A chain tensioner's flat steel arm needs a bearing where it swings on a fixed sleeve. Design that bearing piece.

Datum: the arm's front face, on the pivot's axis.
- Arm: 4 mm thick, 24 mm wide, with an 18.5 mm hole. The joint is permanent, and we can't weld.
- Sleeve: 13.4 mm journal. Its 16 mm collar begins 5 mm behind the datum and runs forward.
- A fixed washer, 20 mm across, lies 19.4 mm behind the datum. Between collar and washer the piece needs 0.2 to 0.5 mm of end play.
- A bolt head, 18.5 mm over its corners, sits 1.2 mm in front of the datum and must not be touched.
- A spring coil surrounds the piece behind the arm; its bore shrinks to 29.9 mm.
- Load: 20 N parallel to the axis, 142 mm out.
- Slow swinging through 20 degrees, in wet and grit, with no later greasing.
- 20,000 a year.

Riveting makes the permanent joint, so the material must spread without cracking: mild steel S235, turned from tube and zinc plated before it is set.

A 21 mm body, 15 mm long, bears on the arm's back with a 1.25 mm shoulder. The neck fills the 18.5 mm hole and is rolled over into a 21 mm rim. The rim is 0.7 mm high, which leaves 0.5 mm under the bolt's head.

The collar sits in a 16.5 mm counterbore that runs right through the neck and ends 1 mm behind the arm. That leaves a thin 1 mm neck wall to rivet, and keeps the reamed bore and the thrust ledge out of the deformed metal.

The bore is 13.5 mm across and 14 mm long, for 0.1 mm of play on the journal and 0.4 mm endwise. A 4 mm wide groove in its middle holds grease and leaves two lands of 4.8 mm. The tilting load puts 2,840 / 8.8 = 323 N on each, about 5 MPa.

The model, in FreeCAD:

```python
"""Pivot boss. As riveted: the lip round the counterbore is rolled out over the arm's face."""

import FreeCAD as App
import Part
from FreeCAD import Vector

ARM_T = 4  # thickness of the arm, which the neck passes through
BOSS_D = 21
BOSS_L = 15  # behind the arm; with the pivot washer it leaves room for the wound coil
BOSS_BORE = 13.5  # reamed H7
NECK_D = 18.5  # as riveted, it fills the arm's drilled hole
RIM_D = 21
RIM_H = 0.7
RIM_R = 0.4
SEAT_D = 16.5  # counterbore for the sleeve's collar
SEAT_DEPTH = ARM_T + 1  # under the arm's face
BORE_L = ARM_T + BOSS_L - SEAT_DEPTH
GROOVE_D = 14.5  # holds grease in the middle of the bearing
GROOVE_W = 4
GROOVE_Z = -SEAT_DEPTH - BORE_L / 2
CHAMFER = 0.2  # broken edges


def circles_at(shape, z):
    return [
        e
        for e in shape.Edges
        if isinstance(e.Curve, Part.Circle) and abs(e.Curve.Center.z - z) < 1e-4
    ]


bottom = Vector(0, 0, -ARM_T - BOSS_L)
boss = Part.makeCylinder(BOSS_D / 2, BOSS_L, bottom)
boss = boss.fuse(Part.makeCylinder(NECK_D / 2, ARM_T, Vector(0, 0, -ARM_T)))
boss = boss.fuse(Part.makeCylinder(RIM_D / 2, RIM_H))
boss = boss.cut(Part.makeCylinder(BOSS_BORE / 2, BOSS_L + ARM_T + RIM_H, bottom))
boss = boss.cut(
    Part.makeCylinder(SEAT_D / 2, SEAT_DEPTH + RIM_H, Vector(0, 0, -SEAT_DEPTH))
)

boss = boss.makeChamfer(CHAMFER, circles_at(boss, bottom.z))
# the bore's edge in the counterbore's floor
bore_edge = [
    e for e in circles_at(boss, -SEAT_DEPTH) if abs(e.Curve.Radius - BOSS_BORE / 2) < 1e-4
]
boss = boss.makeChamfer(CHAMFER, bore_edge)
boss = boss.makeFillet(RIM_R, circles_at(boss, RIM_H))

groove = Part.makeCylinder(GROOVE_D / 2, GROOVE_W, Vector(0, 0, GROOVE_Z - GROOVE_W / 2))

result = boss.cut(groove)
Part.show(result)
```
